It closes the rear of a robot joint motor over the angle sensor, and bolts the motor to the fixed link. The base's rear face is z = 0. Height: 10 mm at most.
- Base: 63 mm across, with a centring groove 59.5/57.2 mm, 0.8 deep, and M3 threads 4 mm deep on 53.5 mm, at 45° to the axes.
- Link: M3 screws on 30 and 44 mm, at the same angles, entering 4 mm. It lies flat on the cover.
- Sensor board: 33 mm across, cut back round the 30 mm screws. Its screw heads reach z 4.3. A tongue 12 mm wide, between z 3 and 3.8, runs out to y −21.9.
- Sensor plug: enters from −y to y −21.3, between z 1.5 and 2.8, with the cover on.
- Three solder pads, y −27 to −24 and x ±3.4, stay open from above.
- Loads: 2.68 N m torque, 1.8 N m tilt, and 67 W of heat into the link.
- 1,500 a year.

Torque and heat both pass through this part, so it is aluminium 6061-T6, turned on both faces and milled inside.

It is 6 mm high. A plate 1.5 mm thick, or 1.3 mm at its sunk centre, spans a hollow 4.5 mm deep, which clears the board's screw heads by 0.2 mm. Four ribs, 6.5 mm wide, run inward at 45° and stand on the base. They carry heat across and hold all eight link threads through the full 6 mm, and the four fixing screws pass through them. Those sit in countersinks let in by 0.3 mm, so that no head meets the link.

A spigot of 59.44 mm, 0.6 mm long, centres the cover in its groove with 0.06 mm of play. The notch is 15 mm wide and reaches in to y −23, which bares the solder pads. Its back wall, 0.8 mm thick, hangs 2.8 mm down from the top, 0.3 mm clear of the board's tongue. The plug slides in below it, with 0.4 mm to spare.

The part in build123d (millimetres):

```python
"""Rear cover. z = 0 lies on the base."""

import math
from build123d import *

COVER_D, COVER_H, COVER_CHAMFER = 63, 6, 1.5
LEAD_IN = 0.3
M3 = 3
M3_CLEAR = 3.4
M3_MOUTH = 3.3
INNER_PCD, OUTER_PCD, SCREW_PCD = 30, 44, 53.5
HOLES, HOLE_START = 4, 45
GROOVE_D = 59.5
CENTRE_D, CENTRE_DEPTH = 25, 0.2
NOTCH_W, NOTCH_Y, NOTCH_CORNER, NOTCH_MOUTH = 15, -23, 1.5, 1
SINK_D, SINK_DEPTH = 6.3, 0.3  # ISO 15065, let in so that the largest head stays 0.25 under the mounting face
COVER_PLATE, COVER_BORE = 1.5, 57.5
BROW_H = 2.8  # the notch's back wall; the encoder's plug goes in under it
BROW_W = 0.8
PAD_W, PAD_CORNER = 6.5, 3  # the ribs that carry the mounting threads and stand on the base
SPIGOT_D, SPIGOT_H = GROOVE_D - 0.06, 0.6


def half_section(*points):
    """The section of a turned piece, from (diameter, z) points."""
    with BuildSketch(Plane.XZ) as section:
        Polygon(*[(d / 2, z) for d, z in points], align=None)
    return section.sketch


def cover_pocket(behind_brow=False):
    """The hollow of the cover, between its four ribs; its deeper level ends behind the notch's brow."""
    with BuildSketch() as pocket:
        Circle(COVER_BORE / 2)
        with PolarLocations(COVER_BORE / 2, HOLES, HOLE_START):
            SlotCenterToCenter(COVER_BORE - INNER_PCD, PAD_W, mode=Mode.SUBTRACT)
        if behind_brow:
            with Locations((0, NOTCH_Y + BROW_W)):
                Rectangle(COVER_D, COVER_D, align=(Align.CENTER, Align.MAX), mode=Mode.SUBTRACT)
        fillet([v for v in pocket.vertices() if math.hypot(v.X, v.Y) > SCREW_PCD / 2 and abs(v.Y) > PAD_W], PAD_CORNER)
    return pocket.sketch


pocket, deep_pocket = cover_pocket(), cover_pocket(behind_brow=True)
with BuildPart() as cover:
    revolve(half_section(
        (0, 0), (COVER_BORE, 0), (COVER_BORE, -SPIGOT_H), (SPIGOT_D - LEAD_IN, -SPIGOT_H), (SPIGOT_D, LEAD_IN - SPIGOT_H),
        (SPIGOT_D, 0), (COVER_D, 0), (COVER_D, COVER_H - COVER_CHAMFER), (COVER_D - 2 * COVER_CHAMFER, COVER_H),
        (CENTRE_D, COVER_H), (CENTRE_D - 2 * CENTRE_DEPTH, COVER_H - CENTRE_DEPTH), (0, COVER_H - CENTRE_DEPTH)), Axis.Z)
    extrude(pocket, COVER_H - BROW_H, mode=Mode.SUBTRACT)
    extrude(deep_pocket, COVER_H - COVER_PLATE, mode=Mode.SUBTRACT)
    # Notch over the terminals and before the encoder's socket
    with BuildSketch() as outline:
        Circle(COVER_D / 2)
        with Locations((0, NOTCH_Y)):
            RectangleRounded(NOTCH_W, NOTCH_W, NOTCH_CORNER, align=(Align.CENTER, Align.MAX), mode=Mode.SUBTRACT)
        fillet(outline.vertices().group_by(Axis.Y)[0], NOTCH_MOUTH)
    extrude(amount=2 * COVER_H, both=True, mode=Mode.INTERSECT)
    for pcd in (INNER_PCD, OUTER_PCD):
        with Locations((0, 0, COVER_H)), PolarLocations(pcd / 2, HOLES, HOLE_START):
            CounterSinkHole(M3 / 2, M3_MOUTH / 2, counter_sink_angle=90)
    with Locations((0, 0, COVER_H - SINK_DEPTH)), PolarLocations(SCREW_PCD / 2, HOLES, HOLE_START):
        CounterSinkHole(M3_CLEAR / 2, SINK_D / 2, counter_sink_angle=90)

result = cover.part
```
